- Feeds one phase of a motor from its lead to four coils in parallel.
- Datum: the motor's axis; angles run anticlockwise.
- Main channel: 3.6 mm wide, radius 63.5 mm, in a trough that is later filled with resin.
- Coil wires: 0.9 mm, rising on that radius at 0°, 90°, 180° and 270°, soldered.
- Supply lead: 2.5 mm² stranded, soldered at radius 73.5 mm, 255°. A passage 5 mm wide leads out to it.
- The next phase's strip lies on radius 68.5 mm, but leaves 214° to 283° free. Another phase's strip crosses this channel at 225°, and must not be touched.
- 15.5 A rated, 62 A for seconds; up to 155 °C.
- Quantity: 3,000 a year.

The crossing at 225° rules out a closed ring, so the conductor is an arc. It starts at the lead, at 255°, and runs anticlockwise past all four wires to 182°. That keeps it well clear of the crossing strip.

Laser-cut copper sheet, 1 mm thick and tinned, gives arc and terminal in one flat piece without a stamping tool. The arc is 3.2 mm wide to lie freely in its 3.6 mm channel. All the current enters at one end, so the first wire hole is the worst place: 15.5 A through 2.0 mm² is 7.8 A/mm². At 62 A it reaches 31 A/mm², which is acceptable only for seconds.

An arm of the same width runs outward at 255°, through the gap in the next phase's strip. It ends in a 5 mm round tab with a 2.2 mm hole for the lead's strands. The four coil holes are 1.2 mm.

CAD program (OpenSCAD, mm):

```openscad
// V conductor.

$fn = 96;

LEAD_R = 73.5;
TEETH = 12;
TRACK_R = 63.5;
TRACK_W = 3.2;
TRACK_T = 1;
WIRE_HOLE_D = 1.2;
TAB_W = 5;
TAB_HOLE_D = 2.2;
TAB_ANGLE = 255;

TOOTH_PITCH = 360 / TEETH;
ARC_STEP = 1;
eps = 0.01;

// The angles of the teeth whose coils the conductor joins: every third for a phase.
track_teeth = [for (k = [0 : TEETH / 3 - 1]) TAB_ANGLE + TOOTH_PITCH * (3 * k + 0.5)];

function polar(r, angle) = [r * cos(angle), r * sin(angle)];

module slot_arc(r, start, end, width) {
    steps = ceil((end - start) / ARC_STEP);
    angles = [for (i = [0 : steps]) start + (end - start) * i / steps];
    polygon(concat(
        [for (a = angles) polar(r + width / 2, a)],
        [for (i = [steps : -1 : 0]) polar(r - width / 2, angles[i])]
    ));
    for (a = [start, end])
        rotate(a) translate([r, 0]) circle(d = width);
}

module conductor_outline() {
    slot_arc(TRACK_R, TAB_ANGLE, track_teeth[len(track_teeth) - 1] + 2, TRACK_W);
    rotate(TAB_ANGLE) {
        hull()
            for (r = [TRACK_R, LEAD_R])
                translate([r, 0]) circle(d = TRACK_W);
        translate([LEAD_R, 0]) circle(d = TAB_W);
    }
}

module hole(d) {
    translate([0, 0, -eps]) cylinder(d = d, h = TRACK_T + 2 * eps);
}

difference() {
    linear_extrude(TRACK_T) conductor_outline();
    for (a = track_teeth)
        translate(polar(TRACK_R, a)) hole(WIRE_HOLE_D);
    translate(polar(LEAD_R, TAB_ANGLE)) hole(TAB_HOLE_D);
}
```
